Whenever a 12 kV load-break switch opens 630 A in SF6 gas, an arc starts on the edge of each stationary contact that the blades leave last, and in a tank sealed for life this edge must last as long as the switch. A piece is wanted to take the arc there, three a switch and 360 a year. The copper contact is 8 mm thick and its upright edge is straight for 28 mm; two blades slide along its faces and over the piece, the first steel arc plate is 11 mm in front of the edge, and the open blade's own tip, 51 mm from the edge, must stay at least 40 mm from the piece.

An arc would melt plain copper away, and nobody can open the tank to renew it. Tungsten-copper resists the arc, while the copper in it still conducts. The piece is pressed from tungsten powder and soaked with copper, which suits a small block that would be slow to machine.

- **8 mm thick**, as the contact is, so the blades run from one to the other without a step.
- **24 mm high**, which fits on the 28 mm of straight edge.
- **6 mm proud.** This is the depth that can burn away before the arc reaches the contact. It leaves 5 mm to the first arc plate and 51 - 6 = 45 mm to the open blade.
- **Front edges of 2 mm radius** guide the blades on when the switch closes.

The back is flat and gives 8 x 24 = 192 mm² for the braze.

CAD program (build123d, mm):

```python
"""Arc tip."""

from functools import cache
from math import dist
from build123d import *

CONTACT_T = 8
ARC_TIP = (6, 24)
WAYS = {"X": (1, 0, 0), "Y": (0, 1, 0), "Z": (0, 0, 1)}


def across(axis, at):
    """The sketch plane square to an axis. Its coordinates are y, z for X; x, z for Y; x, y for Z."""
    return {"X": Plane.YZ.offset(at), "Y": Plane.XZ.offset(-at), "Z": Plane.XY.offset(at)}[axis]


def outline(corners):
    """A sketch through corners (a, b) or (a, b, radius)."""
    with BuildSketch() as sketch:
        with BuildLine():
            Polyline(*[c[:2] for c in corners], close=True)
        make_face()
        for radius in sorted({c[2] for c in corners if len(c) > 2}):
            spots = [c[:2] for c in corners if c[2:] == (radius,)]
            fillet([v for v in sketch.vertices() if any(dist((v.X, v.Y), s) < 1e-4 for s in spots)], radius)
    return sketch.sketch


def pull(sketch, axis, start, end, mode=Mode.ADD):
    """Extrudes a sketch along an axis."""
    extrude(across(axis, start) * sketch, amount=end - start, dir=WAYS[axis], mode=mode)


@cache
def make_arc_tip():
    half, (deep, high) = CONTACT_T / 2, ARC_TIP
    with BuildPart() as part:
        pull(outline([(0, -half), (0, half), (-deep, half, 2), (-deep, -half, 2)]), "Z", -high / 2, high / 2)
    return part.part


result = make_arc_tip()
```
